Four of these in a row carry the magnets of a six-pole servo rotor, so we need 16,000 a year.

Each hub takes six magnets, evenly spaced and glued on. A magnet has a flat back 15 mm wide and 16 mm long, is 4.3 mm thick in the middle, and its crown must lie 20.3 mm from the axis. The hub also closes the magnetic path between neighbouring magnets.

The shaft seat is 22.04 js6, and the hub must hold on it without a key. Together the four must be 65.1 mm long. A jig sets each one 5° round from the last during pressing. Peak torque on the whole rotor is 7.5 N m, and top speed is 6,000 rpm.

The magnet backs lie 20.3 - 4.3 = 16 mm from the axis, on six equal flats. That is a hexagon of 32 mm across flats, which can be bought as bright bar. I saw slugs from it, face them and bore them; nothing has to be milled. The flats are 18.5 mm wide, so the 15 mm magnets fit with room for glue. Free-cutting steel machines fast at this number and carries the flux.

Length is 65.1 / 4 = 16.275 mm. The bore is 22 H7, with 0.5 mm chamfers to start it on the shaft. Interference is at least 0.0125 mm, or about 31 MPa of pressure. With friction of 0.12 one hub holds some 43 N m, against a quarter of 7.5 N m. A key would add nothing.

The part in CadQuery (millimetres):

```python
"""Rotor hub."""

import cadquery as cq
import math

LEAD_IN = 0.5  # chamfer at both ends of the bore
LAMINATIONS = 186
LAMINATION_T = 0.35
STACK_L = LAMINATIONS * LAMINATION_T
HUB_SEAT_D = 22
POLES, HUB_AF, HUBS = 6, 32, 4
HUB_L = STACK_L / HUBS

result = (
    cq.Workplane("XY")
    .polygon(POLES, HUB_AF / math.cos(math.pi / POLES))
    .circle(HUB_SEAT_D / 2)
    .extrude(HUB_L)
    .edges("%CIRCLE")
    .chamfer(LEAD_IN)
)
```
